Each of a robot's two camera pods hangs on the end of a hollow tilt shaft, 19.95 mm across, and this piece joins pod to shaft. Distances run outward along the shaft from the head's middle: a bearing's inner ring ends at 72, a seal for a 26 mm shaft lies from 73 to 80 in a fixed boss that ends at 80, the shaft has a 3.5 mm cross hole at 87 for a dog-point M5 screw and ends at 102, and the pod is a stainless tube of 100 × 4, its axis square to the shaft at 143, with a 36 mm hole in its wall. The drive gives up to 8 N m, cables run from the shaft into the pod, hose spray hits the outside, and 200 are needed a year.

Three jobs follow one another along the shaft, so one turned sleeve of 304 does them all. From 72 to 81 it is 26 across: it stands against the bearing's ring and gives the seal its running surface. The step at 81 clears the fixed boss by 1 mm.

From there to 104 it is 35.9 across and enters the pod's 36 hole. The tube's wall curves away, and its inside lies at 100.7 at the edge of the hole, so the hub passes right through the wall and can be welded all round. Stainless welds to the pod and stands the spray.

The 20 bore runs through, so cables pass from the shaft straight into the pod. An M5 hole at 87 lies in the open gap between boss and pod, where a key can reach it. The dog point sets the pod's angle; at 8 N m it would carry 800 N, or 86 MPa, and retaining compound in the bore takes up the play.

CAD program (CadQuery, mm):

```python
"""Pod hub."""

import cadquery as cq

HUB_HOLE = 36
HUB_SCREW = 87
EDGE = 0.5

hub = (
    cq.Workplane("XY", origin=(0, 0, 81))
    .circle((HUB_HOLE - 0.1) / 2)
    .extrude(104 - 81)
    .edges("%CIRCLE")
    .chamfer(EDGE)
)

neck = (
    cq.Workplane("XY", origin=(0, 0, 72))
    .circle(26 / 2)
    .extrude(81 - 72)
    .faces("<Z")
    .edges()
    .chamfer(EDGE)
)

# The bore, with both its ends chamfered
hub = (
    hub.union(neck)
    .faces(">Z")
    .workplane(origin=(0, 0, 104))
    .hole(20)
    .edges(cq.selectors.RadiusNthSelector(0))
    .chamfer(EDGE)
)

# The screw hole, out through the -y side
screw = cq.Workplane("XZ", origin=(0, 0, HUB_SCREW)).circle(5 / 2).extrude(19)

result = hub.cut(screw)
```
